The volume of a hand pipette is set by a stainless screw that climbs or sinks in a fixed nut. Design the nut; 8,000 are needed a year.
- Screw: 7 mm thread, 0.5 mm pitch, greased. One turn must always give the same travel.
- Datum: the nut's upper face. At the lowest setting the screw's 8.5 mm shoulder lands on it, so it must stay open out to that diameter.
- Below the datum there is 8 mm of room before a moving part.
- The nut sits for good in a sleeve of glass-filled PBT, which is 15 mm across outside at its narrowest there.
- Load: 8 N of upward thrust and 13 N·mm of torque while dialling, with harder twists when the user runs into the end stop.

The nut must give a fine, lasting thread and never move in its plastic sleeve. A 0.5 mm pitch is too fine to trust to glass-filled plastic, so the nut is brass C360, which cuts cleanly and runs well on stainless steel. It is turned from bar in one chucking, so thread and outside run true.

It is 6 mm long, which gives twelve turns of thread and stays inside the 8 mm of room. The sleeve is moulded round it. A waist, 8.4 mm across and 2 mm long between two 9.8 mm rims, locks it both ways along the axis, and a knurl stops it turning. The waist still leaves 0.7 mm of brass outside the thread. Round the rims the sleeve keeps (15 − 9.8) / 2 = 2.6 mm of plastic. The flat upper end is the dial's lower stop.

The part in CadQuery (millimetres):

```python
"""Volume nut. Moulded into the sleeve: its waist holds it both ways, its knurl against turning.

The origin is on the lower face; the datum, the upper face, is at z = 6. The knurl goes on the two rims and is not drawn.
"""

import cadquery as cq

THREAD_D = 7
BUSH_D, BUSH_L, BUSH_WAIST_D, BUSH_WAIST_L = 9.8, 6, 8.4, 2  # volume nut

bush = cq.Workplane("XY").circle(BUSH_D / 2).circle(THREAD_D / 2).extrude(BUSH_L)
waist = (
    cq.Workplane("XY", origin=(0, 0, (BUSH_L - BUSH_WAIST_L) / 2))
    .circle(BUSH_D / 2 + 1)
    .circle(BUSH_WAIST_D / 2)
    .extrude(BUSH_WAIST_L)
)

result = bush.cut(waist)
```
